The claw of a hire robot grips with two curved points, and this is the hard core inside each; with two to a robot, 400 are needed a year. It starts at the end face of a cuff with a 16 mm bore, open at least 14 mm deep. From the centre of that face the point lies 60 mm ahead and 45 mm to the side.

A rubber skin is moulded over the core, 1.5 mm thick and about 1 mm at the point. With it the finger tapers from 27 mm at the cuff to 4.5 mm. The grip presses up to 36 N at the point, and renters will run the points into tables.

Near its end the core is only 2.6 mm thick under the skin, and it will be rammed into things. Steel is about three times as stiff as aluminium and bends far later, so the core is 42CrMo4.

A curved cone has no face to clamp and would be slow to mill. Investment casting gives it in one step, and the rubber hides the cast surface.

The core follows the skin's outside 1.5 mm further in: 24 mm across at the cuff, then 18, 12 and 6 mm, down to the rounded point. The stress is highest about 8 mm from the point, where the core is 4 mm thick: 36 N give 36 × 8 / 6.3 = 46 MPa, so the grip itself hardly loads it.

A round spigot, 15.7 mm across and 14 mm long, goes into the cuff. It leaves 0.15 mm all round for adhesive, and a 1 mm chamfer helps it in.

The model, in build123d:

```python
"""Tip."""

import math
from types import SimpleNamespace as Size
from build123d import *

BAND = Size(d=39, wide=13, root_d=37.5, gap=0.3)
CUFF = Size(d=38, joint=16, step=32, long=44, tip=31, bore=16, spigot=14)
TIP_ROWS = ((0, 0, 0, 27), (10, 1.8, 18, 21), (29, 13.5, 36, 15), (46.5, 29.5, 45, 9), (60, 45, 51, 4.5))  # along, aside, angle, across
TIP = Size(skin=1.5, core_end=(59.4, 44.2, 51, 2.6))  # a steel core runs to the point, in a rubber skin: at a friction of 0.7 the rated pinch holds 34 N, the peak 50


def spin(angle):
    return Rot(0, 0, angle)


ALONG = Rot(0, 90, 0)
WORLD = Location()


def outline(points, plane=Plane.XY):
    """A sketch through (u, v) points; a third number is that corner's radius, or its chamfer if negative."""
    if sum(a[0] * b[1] - a[1] * b[0] for a, b in zip(points, [*points[1:], points[0]])) < 0:
        points = points[::-1]
    corner_points, path = [Vector(p[:2]) for p in points], []
    for k, point in enumerate(points):
        here, size = corner_points[k], point[2] if len(point) > 2 else 0
        back, on = ((corner_points[(k + step) % len(points)] - here).normalized() for step in (-1, 1))
        half = math.radians(back.get_angle(on)) / 2
        setback = size / math.tan(half) if size > 0 else -size
        crown = here + (back + on).normalized() * (size / math.sin(half) - size) if size > 0 else None
        path.append((here + back * setback, crown, here + on * setback))
    edges = []
    for (start, crown, end), following in zip(path, path[1:] + path[:1]):
        if start != end:
            edges.append(Edge.make_line(start, end) if crown is None else Edge.make_three_point_arc(start, crown, end))
        if end != following[0]:
            edges.append(Edge.make_line(end, following[0]))
    return plane * Face(Wire(edges))


def turn(points, at=WORLD, mode=Mode.ADD):
    """Revolves a half section of (diameter, z) points about the z of at."""
    revolve(at * outline([(p[0] / 2, *p[1:]) for p in points], Plane.XZ), Plane(at).location.z_axis, mode=mode)


def horn(rows):
    """A curved cone through round sections, with its point rounded."""
    with BuildPart() as part:
        loft([Pos(x, y) * spin(angle) * ALONG * Face(Wire.make_circle(d / 2)) for x, y, angle, d in rows])
        fillet(part.edges().sort_by(SortBy.LENGTH)[0], 0.4 * rows[-1][3])
    return part.part


TIP.core = (*((*row[:3], row[3] - 2 * TIP.skin) for row in TIP_ROWS[:-1]), TIP.core_end)

with BuildPart() as tip:
    add(horn(TIP.core))
    turn([(0, -CUFF.spigot), (CUFF.bore - BAND.gap, -CUFF.spigot, -1), (CUFF.bore - BAND.gap, 0), (0, 0)], ALONG)

result = tip.part
```
